An actuator's shaft has to stop dead after exactly 90 degrees, and this part on its front end does the stopping. Datum: the shaft's end face and axis, x right, z up, seen from the front.

The shaft end is 40 mm across for its last 3 mm, and the housing begins behind that. On a 30 mm circle it has M6 threads at 60, 120, 240 and 300 degrees, and 5 mm dowels at 0 and 180 standing 5 mm proud. A 14 mm bore must stay open for a hose.

Two fixed bolts point upwards at x ±35.5, 5 mm in front of the end face. Their hardened 5 mm tips end at z -6. The shaft turns clockwise from the left bolt to the right one. A plate below leaves a radius of 30.5 mm. Worst torque is 29 N m, with a million landings a year. Keep within 15 mm in front of the end face. We need 400 yearly.

Two lugs a quarter turn apart do it: one lies on the left bolt at the start, the other comes down on the right bolt at the end. I mill disc and lugs from one piece of C45, because a joint there would shift under a million landings.

The lugs are 12 mm wide, so their lower faces meet the tips at z -6, and they reach 39.5 mm, past the tip's outer edge at 38. At 29 N m a tip pushes with 820 N. About 6 mm from the root, on a section 12 x 13 mm, that is 16 MPa, so there is plenty left for the impact.

The disc is 60 mm across and 13 thick. A 2 mm recess centres it on the shaft. With the M6 heads sunk 6.3 mm, 4.7 mm remains under them. Tightened to 14 N m, four screws of class 12.9 hold about 84 N m by friction, so the dowels only fix the angle.

The part in build123d (millimetres):

```python
"""Stop disc, lying on its back: z = 0 is 2 mm behind the shaft's end face, z points to the front, x right and y up."""

from math import cos, radians, sin, tan
from build123d import *

DRILL_POINT = 140
REAM_STOCK, REAM_SHORT = 0.2, 0.6  # the drill under a reamer: so much thinner, so much deeper
SCREW_SEAT = {5: (5.5, 9.5, 5.2), 6: (6.6, 11, 6.3), 8: (9, 14, 8.2)}  # hole, counterbore, its depth
LEAD_IN, EDGE_BREAK = 0.5, 0.3
SHAFT_BORE, SHAFT_PCD = 14, 30
END_D = 40
DISC_D = 60
DISC_T = 13
LUG_W, LUG_REACH, LUG_ROOT_R = 12, 39.5, 1.6  # root radius
LUG_ANGLES, DISC_SCREW_ANGLES = (90, 180), (60, 120, 240, 300)
DISC_RECESS = 2
DOWEL_ANGLES = (0, 180)
DOWEL_FREE_L = 6
DOWEL_FREE_D = 5.05


def polar(r, angle):
    return r * cos(radians(angle)), r * sin(radians(angle))


DISC_SCREW_SPOTS = [polar(SHAFT_PCD / 2, a) for a in DISC_SCREW_ANGLES]
DOWEL_SPOTS = [polar(SHAFT_PCD / 2, a) for a in DOWEL_ANGLES]


def half_section(outside, inside=None):
    inside = inside or [(0, outside[0][1]), (0, outside[-1][1])]
    with BuildSketch(Plane.XZ) as section:
        Polygon(*[(d / 2, z) for d, z in outside + inside[::-1]], align=None)
    return section.sketch


def point_length(d, point=DRILL_POINT):
    return d / 2 / tan(radians(point / 2))


def reamer_drill(d):
    return round(d - REAM_STOCK, 1)


def drilled(d, depth, point=DRILL_POINT):
    """A blind hole with its drill point, down from z = 0."""
    with BuildPart() as hole:
        revolve(half_section([(0, -depth - point_length(d, point)), (d, -depth), (d, 0)], [(0, 0)]), Axis.Z)
    return hole.part


def reamed(d, depth):
    with BuildPart() as hole:
        add(drilled(reamer_drill(d), depth + REAM_SHORT))
        Cylinder(d / 2, depth, align=DOWN)
    return hole.part


def recess(d, depth, lead_in, angle=90):
    """A flat-bottomed seat with a chamfered mouth."""
    with BuildPart() as hole:
        revolve(half_section([(d, -depth), (d, -lead_in / tan(radians(angle / 2))), (d + 2 * lead_in, 0)]), Axis.Z)
    return hole.part


def screw_seats(size):
    hole, well, depth = SCREW_SEAT[size]
    CounterBoreHole(hole / 2, well / 2, depth)


DOWN = (Align.CENTER, Align.CENTER, Align.MAX)
CUT = Mode.SUBTRACT


def disc_outline(root_r=LUG_ROOT_R):
    with BuildSketch() as outline:
        Circle(DISC_D / 2)
        for angle in LUG_ANGLES:
            Rectangle(LUG_REACH, LUG_W, rotation=angle, align=(Align.MIN, Align.CENTER))
        fillet([v for v in outline.vertices() if Vector(v).length < LUG_REACH and v.X < LUG_W], root_r)
    return outline.sketch


with BuildPart() as disc:
    extrude(disc_outline(), DISC_T)
    chamfer(disc.edges().group_by(Axis.Z)[-1], LEAD_IN)
    Hole(SHAFT_BORE / 2)
    with Locations(Plane.XY.offset(DISC_T)), Locations(*DISC_SCREW_SPOTS):
        screw_seats(6)
    # register and dowel holes in the back
    with Locations(Rot(180, 0, 0)):
        add(recess(END_D, DISC_RECESS, EDGE_BREAK), mode=CUT)
        with Locations(*[(x, y, -DISC_RECESS) for x, y in DOWEL_SPOTS]):
            add(reamed(DOWEL_FREE_D, DOWEL_FREE_L), mode=CUT)

result = disc.part
```
